- One of the two end pieces of a swinging bench on a toy Ferris wheel. The bench hangs from a bar and must stay upright while the bar turns with the wheel.
- Datum: the bar's centre; "forward" is the way the rider faces.
- Bar: 4 × 2.5 mm where this piece hangs, 8 mm wide further in, which must stop it sliding inward.
- Seat: a panel 2.5 mm thick and 11 mm wide, its middle 4.1 mm forward and 17.8 mm down, rising 12° toward the front.
- Back: the same panel, its middle 4.8 mm behind and 14.8 mm down, leaning back 23° from upright.
- Each panel is slotted from its middle to one edge. The seat goes in from the front, the back from above.
- Room: 40 mm below the bar.
- Load: half of a 5 g figure; 24 rpm.
- 120,000 a year, assembled by hand.

An eye has to turn freely round a rectangular bar. The bar's corners lie on a 4.7 mm circle, so a 5.3 mm hole gives 0.6 mm of play, and it can't pass the 8 mm wide part. A ring 8.6 mm across leaves 1.65 mm of wood round it, ample for 0.03 N.

At 120,000 a year the piece should be small and need no second operation: 2.5 mm plywood, laser-cut in one pass.

Below the eye the plate widens to take both panels. Each slot starts at its panel's middle and runs out along that panel's slope, forward for the seat and upward for the back. Panel and hanger thus each give up half. The slots are 2.48 mm wide, with a crush rib on each cheek that makes them 0.26 mm tight.

The plate ends 23 mm below the bar, well inside the room.

The part in OpenSCAD (millimetres):

```openscad
// Hanger.

$fn = 96;

SHEET = 2.5;  // basswood craft plywood; set to each batch's measured thickness
GRIP = 0.02;
SLOT = SHEET - GRIP;
RIB_H = 0.12;
RIB_W = 0.6;
RIB_AT = 2.2;  // from the root of a halving slot
EYE_D = 5.3;
EYE_OUTER_D = 8.6;
HANGER = [[-2.2, -3], [-9.6, -13.9], [-5.4, -23.6], [9.5, -20.5], [7, -8.5], [2.6, -3]];
HANGER_CORNER_R = 2;
PANEL_W = 11;
SEAT_AT = [4.1, -17.8];  // middle of the panel, and the way it slides out
SEAT_ANGLE = 12;
BACK_AT = [-4.8, -14.8];
BACK_ANGLE = 113;

// An open slot from its root along +x, with a crush rib on each cheek.
module halving(length) {
    side = SLOT / 2;
    half = [
        [0, -side],
        [RIB_AT - RIB_W / 2, -side],
        [RIB_AT, RIB_H - side],
        [RIB_AT + RIB_W / 2, -side],
        [length, -side]
    ];
    polygon(concat(half, [for (i = [len(half) - 1 : -1 : 0]) [half[i][0], -half[i][1]]]));
}

// The hanger's outline, with only its lowest corner rounded.
module outline() {
    hull() {
        polygon(HANGER, paths = [[0, 1, 3, 4, 5]]);
        offset(r = HANGER_CORNER_R) offset(delta = -HANGER_CORNER_R) polygon(HANGER);
    }
}

linear_extrude(height = SHEET)
    difference() {
        union() {
            outline();
            circle(d = EYE_OUTER_D);
        }
        circle(d = EYE_D);
        translate(SEAT_AT) rotate(SEAT_ANGLE) halving(PANEL_W);
        translate(BACK_AT) rotate(BACK_ANGLE) halving(PANEL_W);
    }
```
